At the closed end of a small air cylinder, a 5.8 x 1.5 mm O-ring seals a 5.94 mm rod, and something must shut that ring in, keep the rod near its middle and stop the piston. From the cylinder's roof, an 8.6 mm gland goes 4.7 mm up, of which the ring needs the last 2 mm; the piston's flat head must stop 0.8 mm below the roof, pushing with up to 161 N twice a second. An air hole 2.5 mm wide opens in the roof 6.4 mm from the axis and must stay uncovered. Other slides already guide the rod, so this piece mustn't force it off line. Quantity: 1,500 a year.

A flanged sleeve does all three jobs. It stands 2.7 mm up in the gland, which leaves the O-ring its 2 mm, and its 0.8 mm flange under the roof sets the piston's stop and leaves room for air above the head.

The flange is 10 mm across, so it ends about 0.16 mm short of the air hole. Between the chamfers it offers some 35 mm² to the piston, so 161 N makes under 5 MPa.

Outside it is 8.64 mm, a 0.04 mm press in the gland. The bore is reamed to 6.05 mm and closes a little when pressed in, but still leaves the rod free to follow its other guides. Phosphor bronze tolerates the rod's occasional touch and the repeated knocks, and turns easily from bar.

CAD program (CadQuery, mm):

```python
"""Rod bush. Keeps the rod near the middle of its seal and shuts the seal in the gland.

Origin under the flange, where the piston stops, 0.8 below the cylinder's roof; +z goes up into the gland.
"""

import cadquery as cq

PRESS = 0.04  # press fits, added to the inner piece
LEAD_IN = 0.3
GLAND_D = 8.6
BUSH_H, BUSH_FLANGE_D, BUSH_FLANGE_T = 3.5, 10, 0.8
BUSH_BORE = 6.05  # closes a little as it is pressed in, and leaves the rod free to follow its other guides
BUSH = (GLAND_D + PRESS, BUSH_BORE, BUSH_H, BUSH_FLANGE_D, BUSH_FLANGE_T)


def flanged_ring(outer, bore, height, flange_d, flange_t):
    """A turned sleeve that stands on its flange, with lead-ins at both ends."""
    return (
        cq.Workplane("XY")
        .circle(flange_d / 2)
        .extrude(flange_t)
        .faces(">Z")
        .workplane()
        .circle(outer / 2)
        .extrude(height - flange_t)
        .faces(">Z")
        .workplane()
        .hole(bore)
        .faces("<Z or >Z")
        .edges()
        .chamfer(LEAD_IN)
    )


result = flanged_ring(*BUSH)
```
